We need the foot of a robot's pedestal, 400 a year. A hollow square column of mild steel, 520 mm outside with 8 mm walls and corners of 20 mm radius, stands upright on its middle and carries the robot. The foot spreads the load to a concrete hall floor through M20 anchors.

The robot and pedestal weigh 800 kg. In a hard start or stop, the arm tips the foot with 12 kNm in any direction, and twists it about the column's axis with 4.9 kNm.

The fitters drill the floor through the foot once it stands in place, so keep every anchor at least 120 mm from the column's sides. The floor space is 1.1 × 1.1 m.

The tipping moment sets the size: the wider the anchors stand, the less each one pulls. Four holes on 880 × 840 mm leave 160 to 180 mm beside the column for the drill, and the 1,000 × 960 mm outline keeps 49 mm of steel outside them.

Tipped over a corner, one anchor takes 12 kNm / 1.22 m = 9.9 kN. That pull bends the plate about 240 mm from the column's corner, across some 650 mm of width. At 20 mm thick, the stress is about 55 MPa; at 10 mm it would be 220 MPa, close to the steel's yield.

S235 suits because the column is welded straight on, which needs no holes or flanges. One laser cut makes the outline, the 10 mm corners and the 22 mm holes, which give M20 anchors 2 mm of play. Nothing needs machining.

CAD program (build123d, mm):

```python
"""Floor plate."""

import math
from build123d import *

def corners(width, height, centre=(0, 0)):
    return [(centre[0] + i * width / 2, centre[1] + j * height / 2) for i, j in ((1, 1), (-1, 1), (-1, -1), (1, -1))]


FLOOR_PLATE = (1000, 960, 20)
ANCHORS, ANCHOR_D = corners(880, 840), 22


def prism(plane, outline, start, end, corner=0, taper=0, mode=Mode.ADD):
    """Extrudes an outline with rounded corners between two heights over the plane."""
    with BuildSketch(plane.offset(start)) as sketch:
        Polygon(*outline, align=None)
        if corner:
            fillet(sketch.vertices(), corner)
    extrude(sketch.sketch, abs(end - start), dir=plane.z_dir * math.copysign(1, end - start), taper=taper, mode=mode)


def boss(plane, d, start, end, points=((0, 0),), mode=Mode.ADD):
    """Round bosses between two heights over the plane."""
    with BuildSketch(plane.offset(start)) as sketch:
        with Locations(*points):
            Circle(d / 2)
    extrude(sketch.sketch, end - start, dir=plane.z_dir, mode=mode)


outline = corners(*FLOOR_PLATE[:2])
thickness = FLOOR_PLATE[2]
corner = 10
holes = [(ANCHOR_D, ANCHORS)]

with BuildPart() as part:
    prism(Plane.XY, outline, 0, thickness, corner)
    for d, points in holes:
        boss(Plane.XY, d, 0, thickness, points, Mode.SUBTRACT)

result = part.part
```
